Track tension on a small crawler is set by moving the idler forward. The moving member slides in a greased square guide with a 40.4 mm bore, 257 mm long, and carries a welded cross axle with a 27.8 mm body. In mid setting the axle stands 47 mm ahead of the guide's mouth. It must move 35 mm out and 25 mm in and then stop. An M10 screw through the guide's top, 15 mm behind the mouth, is there to limit it. A tension screw pushes from behind, through a plate welded on the member's rear end. The idler presses back with up to 8.3 kN and, on obstacles, up with 3.6 kN. Mud and water reach it. Build 100 a year.

A square member can't turn in a square guide, so it keeps the idler upright without a key. I take 40 x 40 x 4 tube in S235, which leaves 0.4 mm of play at its nominal size. Ordinary cold-formed section may be 0.5 mm over, though, and then it won't enter the guide. So each length must pass a 40.2 mm square gauge before it is sawn, and one that doesn't isn't used for this part. The length is 296 mm, with 30 mm ahead of the axle. Even fully out, about 185 mm stays in the guide.

The worst bending is at the guide's mouth with the slide out: 3.6 kN x 82 mm = 295 N m. The slot weakens the top wall there, and the section still sees about 63 MPa, plus 16 from the push.

After sawing, two features are milled. One is a 28 mm cross hole for the axle. The other is a slot in the top wall, 11 mm wide and 59 mm between its end centres. With a 10 mm screw in it, that gives exactly 60 mm of travel, so the slide can't be pushed out of its guide by mistake.

CAD program (CadQuery, mm):

```python
"""Idler slide. x = 0 is the idler's axle; the stop screw runs in the slot."""

import math
import cadquery as cq

TUBE, TUBE_WALL, TUBE_R = 40, 2.5, 4
PITCH = 72
LINKS = 40
CARCASS, LUG_H = 20, 20
CORD = 6  # depth of the steel cords under the wheel path
ROAD_D, IDLER_D = 140, 180
AXLE_Z = CARCASS + LUG_H + ROAD_D / 2
WHEEL_MID = 3
WHEEL_STEPS = (-390, -185, 0, 185, 390)
WHEEL_X = [WHEEL_MID + step for step in WHEEL_STEPS]
SPROCKET_X, SPROCKET_Z, TEETH = 557, 172, 9
ROOT_R = TEETH * PITCH / math.tau - CORD
BOX = 50
BOX_TOP = AXLE_Z + BOX / 2
BEAM_WALL = 4
BEAM_R = 6
IDLER_Z = AXLE_Z + BOX
GUIDE_FRONT = -520
STOP_X = GUIDE_FRONT + 15
SLIDE = 40
SLIDE_L = 296
SLIDE_NOSE = 30
TAKE_UP = 35
SLACKEN = 25
SLOT_W = 11
SKID_POST_L = 79
SKID_PLATE_T = 6
SKID_H = 42
SKID_FLAT = PITCH
SKID_NOSE = 20
SKID_Z = BOX_TOP + SKID_POST_L + SKID_PLATE_T
AXLE_HOLE = 28


def polar(r, angle):
    return r * math.cos(math.radians(angle)), r * math.sin(math.radians(angle))


def track_path(idler_x):
    """The wheel path as straights and arcs in turn, clockwise seen from the left: (start, end, angle of the normal at the start, radius, turn, length on the cords)."""
    rounds = [((idler_x, IDLER_Z), IDLER_D / 2), ((WHEEL_MID - SKID_FLAT / 2, SKID_Z + SKID_H - SKID_NOSE), SKID_NOSE), ((SPROCKET_X, SPROCKET_Z), ROOT_R),
              ((WHEEL_X[-1], AXLE_Z), ROAD_D / 2), ((WHEEL_X[0], AXLE_Z), ROAD_D / 2)]
    pairs = list(zip(rounds, rounds[1:] + rounds[:1]))
    normals = [math.degrees(math.atan2(b[1] - a[1], b[0] - a[0]) + math.acos((ra - rb) / math.dist(a, b))) for (a, ra), (b, rb) in pairs]
    path = []
    for ((a, ra), (b, rb)), normal, after in zip(pairs, normals, normals[1:] + normals[:1]):
        start, end, turn = cq.Vector(a) + cq.Vector(polar(ra, normal)), cq.Vector(b) + cq.Vector(polar(rb, normal)), (normal - after) % 360
        path.append((start, end, normal, None, 0, (end - start).Length))
        path.append((end, cq.Vector(b) + cq.Vector(polar(rb, after)), normal, rb, turn, math.radians(turn) * (rb + CORD)))
    return path


def tensioned_idler():
    """Where the idler stands when the track is taut."""
    x = WHEEL_X[0] - IDLER_D
    for _ in range(6):
        x += (sum(run[-1] for run in track_path(x)) - LINKS * PITCH) / 2
    return x


IDLER_X = tensioned_idler()
SLOT_FROM, SLOT_TO = STOP_X - IDLER_X - SLACKEN + 0.5, STOP_X - IDLER_X + TAKE_UP - 0.5


def tube(length, size=TUBE, wall=TUBE_WALL, radius=TUBE_R):
    """Hollow section along X, about its middle."""
    bore = size - 2 * wall
    inside = cq.Workplane("XY").box(length, bore, bore).edges("|X").fillet(radius - wall)
    return cq.Workplane("XY").box(length, size, size).edges("|X").fillet(radius).cut(inside)


axle_hole = cq.Workplane("XZ", origin=(0, SLIDE / 2, 0)).circle(AXLE_HOLE / 2).extrude(SLIDE)
slot = (
    cq.Workplane("XY", origin=((SLOT_FROM + SLOT_TO) / 2, 0, SLIDE / 2))
    .slot2D(SLOT_TO - SLOT_FROM + SLOT_W, SLOT_W)
    .extrude(-2 * BEAM_WALL)
)

slide = (
    tube(SLIDE_L, SLIDE, BEAM_WALL, BEAM_R)
    .translate((SLIDE_L / 2 - SLIDE_NOSE, 0, 0))
    .cut(axle_hole)
    .cut(slot)
)

result = slide
```
